A granulator's hopper tilts open, helped by a gas strut and slowed by a damper. Each has its lower eye on an anchor inside the base, in the corner between the floor and an upright sheet.

- From the eye's axis, the floor is 27 below and the upright sheet 46 behind.
- A weld bead runs along the corner between those two.
- The eye is 10 wide. It turns on a shoulder screw with an M8 thread 12 long, and its middle lies 6 off the anchor's side face.
- The body of strut or damper starts 24 from the eye's axis. The strut's is 28 thick and the damper's 22, so they reach 8 and 5 past that side face, over the anchor's edge.
- The strut always pulls, with 1,300 N, upward and leaning 7 to 43° away from the upright sheet as the hopper opens.
- The damper pushes or pulls with 500 N, leaning 12 to 17° the same way.
- One design serves both places: 400 a year.

The strut's 1,300 N governs, so an anchor that holds the strut also holds the damper.

It is a flat S235 plate, laser cut, tapped M8 and welded in on two edges: 65 along the floor and 36 up the sheet. The two edges at right angles suit a pull whose direction swings through 36°. The lower corner is cut off by 6 to pass the weld bead already there.

The plate is 12 thick, so the screw's whole thread engages, one and a half diameters. The eye pulls beside the plate, 12 from its mid-plane, and bends it sideways: 1,300 x 12 = 15.6 N m. On the foot, 65 x 12²/6 = 1,560 mm³, that gives 10 MPa, far below the yield of S235.

The outline runs 15 above the hole's centre and 18 from it on the free side. The free upper corner is rounded to 12. With the hopper fully open, this leaves 6 to the strut's body.

The part in build123d (millimetres):

```python
"""Strut anchor, drawn where it stands in the machine: y to the rear, z up from the ground.

The eye's axis lies at y = 485, z = 140; the side face toward the strut's eye is at x = 0.
"""

from math import acos, sin, tan
from build123d import *

BASE_T, FLOOR_T, PAD_T = 4, 3, 10
BASE_REAR = 535
BASE_Z = 100
IN_REAR = BASE_REAR - BASE_T
FLOOR_Z = BASE_Z + PAD_T + FLOOR_T
STRUT_FOOT = (485, 140)
ANCHOR_T = 12
ANCHOR_EDGE = 15
ANCHOR_TOE = 25
SNIPE = 6


def rounded_corners(points):
    """For each corner (u, v) or (u, v, radius), its point or the three points of its arc."""
    corners, arcs = [Vector(*p[:2]) for p in points], []
    for k, (point, here) in enumerate(zip(points, corners)):
        radius = point[2] if len(point) > 2 else 0
        if not radius:
            arcs.append([here])
            continue
        back, on = (corners[k - 1] - here).normalized(), (corners[(k + 1) % len(points)] - here).normalized()
        half = acos(back.dot(on)) / 2
        leg = radius / tan(half)
        arcs.append([here + back * leg, here + (back + on).normalized() * (radius / sin(half) - radius), here + on * leg])
    return arcs


def outline(points):
    """A face from corners (u, v) or (u, v, radius)."""
    arcs, edges = rounded_corners(points), []
    for arc, following in zip(arcs, arcs[1:] + arcs[:1]):
        if len(arc) == 3:
            edges.append(Edge.make_three_point_arc(*arc))
        if (following[0] - arc[-1]).length > 1e-6:
            edges.append(Edge.make_line(arc[-1], following[0]))
    return Face(Wire(edges))


def discs(d, *centres):
    return [Pos(*c) * Face(Wire.make_circle(d / 2)) for c in centres or [(0, 0)]]


def pad(axis, sketch, start, end, mode=Mode.ADD, frame=Location()):
    """Extrudes a sketch along an axis; it is drawn in (y, z) for X, (x, z) for Y and (x, y) for Z."""
    plane, way = {"X": (Plane.YZ, 1), "Y": (Plane.XZ, -1), "Z": (Plane.XY, 1)}[axis]
    plane = Plane(frame * plane.offset(way * start).location)
    faces = sketch if isinstance(sketch, list) else [sketch]
    extrude([plane.location * face for face in faces], amount=way * (end - start), dir=plane.z_dir, mode=mode)


def cut(axis, sketch, start, end, frame=Location()):
    pad(axis, sketch, start, end, Mode.SUBTRACT, frame)


(y, z), edge = STRUT_FOOT, ANCHOR_EDGE
with BuildPart() as p:
    pad("X", outline([(IN_REAR - SNIPE, FLOOR_Z), (IN_REAR, FLOOR_Z + SNIPE), (IN_REAR, z + edge), (y - edge, z + edge, 12), (y - ANCHOR_TOE, FLOOR_Z)]), 0, ANCHOR_T)
    cut("X", discs(8, STRUT_FOOT), 0, ANCHOR_T)

result = p.part
```
